On a drone's dispenser shaft, one part must swing a sweeper by way of a link and tell a sensor where the wheel stands.

Distances are measured inboard from the magazine's side frame, along the 6 mm shaft:
- Link ring: bore 56.5 mm, from 6 to 11 mm. Its centre must circle 9 mm off the shaft, and it may not slip off inboard.
- Link force: 50 N at most.
- A Hall sensor fixed to the frame reaches out to 4 mm. It must see a magnet at every quarter turn, 15.5 mm from the shaft's axis. The magnets are 4 mm across and 2 mm thick.
- Drive: a 2 mm spring pin, 16 mm long, through the shaft at 17.5 mm. When a magnet must face the sensor, the pin points toward the sensor or square to it.
- The part also stops the shaft from moving outboard, with 0.4 mm of float. The frame's hole round the shaft is 9 mm.

Speed is 15 rpm, in dust. 120 a year.

The ring's bore suits a disc of 56 mm, set 9 mm off the shaft. It is 6 mm thick for a 5 mm ring. A rim 2.5 mm larger in radius on the inboard side keeps the link on.

The magnets sit in the disc's outboard face, 1.5 mm from the sensor. On the disc's short side they only just fit: 28 − 9 − 15.5 − 2.05 leaves 1.45 mm of wall.

A 13 mm collar stands out past the magnets and ends 0.4 mm from the frame. It takes the shaft's end thrust before the magnets can reach the sensor.

Inboard, a 16 mm hub carries the pin. The link's 50 N at 9 mm makes 0.45 N m. The ring's friction on the disc, at a coefficient of 0.3 and 28 mm, can add 0.42 N m. Together that is about 78 N at each side of the hub, or 8 MPa under the pin. Nylon takes that easily.

Disc, rim, collar and magnet seats on two different centres would mean several chuckings on a lathe. In nylon powder they are printed together.

The model, in build123d:

```python
"""Eccentric. Swings the sweeper once a turn; four magnets in its face mark the wheel's quarter turns, and its collar stops at the side frame.

z points outboard from the disc's inboard face, which lies 11.5 mm inboard of the frame.
The sizes named X count from the drone's middle, where the frame stands at 87.5.
"""

from build123d import *

LEAD_IN = 0.4
SPACER_L = 89
MAGAZINE_X = 133.5
FRAME_T = 1
PANE_T = 1
ROOM_W = SPACER_L - PANE_T
INNER_X = MAGAZINE_X - ROOM_W / 2 - PANE_T - FRAME_T
POCKETS = 4
SHAFT_D = 6
END_FLOAT = 0.4
PIN_D = 2
HUB_OD = 16
CAM_X, CAM_T, CAM_D, THROW, CAM_PIN_X, CAM_HUB_X, CAM_COLLAR, MAGNET_R = 76, 6, 56, 9, 70, 65, 13, 15.5  # the eccentric
UP = (Align.CENTER, Align.CENTER, Align.MIN)
DOWN = (Align.CENTER, Align.CENTER, Align.MAX)


def rims(part, radius):
    return part.edges().filter_by(GeomType.CIRCLE).filter_by(lambda e: abs(e.radius - radius) < 1e-3)


with BuildPart() as cam:
    with Locations((0, THROW)):
        Cylinder(CAM_D / 2, CAM_T, align=UP)
        Cylinder(CAM_D / 2 + 2.5, 1.5, align=DOWN)  # keeps the link on
    chamfer(rims(cam, CAM_D / 2).sort_by(Axis.Z)[-1], LEAD_IN)
    Cylinder(HUB_OD / 2, CAM_X - CAM_HUB_X, align=DOWN)
    Cylinder(CAM_COLLAR / 2, INNER_X - END_FLOAT - CAM_X, align=UP)
    Hole(SHAFT_D / 2 + 0.1)
    chamfer(rims(cam, SHAFT_D / 2 + 0.1), LEAD_IN)
    with Locations((0, 0, CAM_T)), PolarLocations(MAGNET_R, POCKETS):
        Hole(2.05, 2)
    with Locations((0, 0, CAM_PIN_X - CAM_X)):
        Cylinder(PIN_D / 2, HUB_OD + 2, rotation=(0, 90, 0), mode=Mode.SUBTRACT)

result = cam.part
```
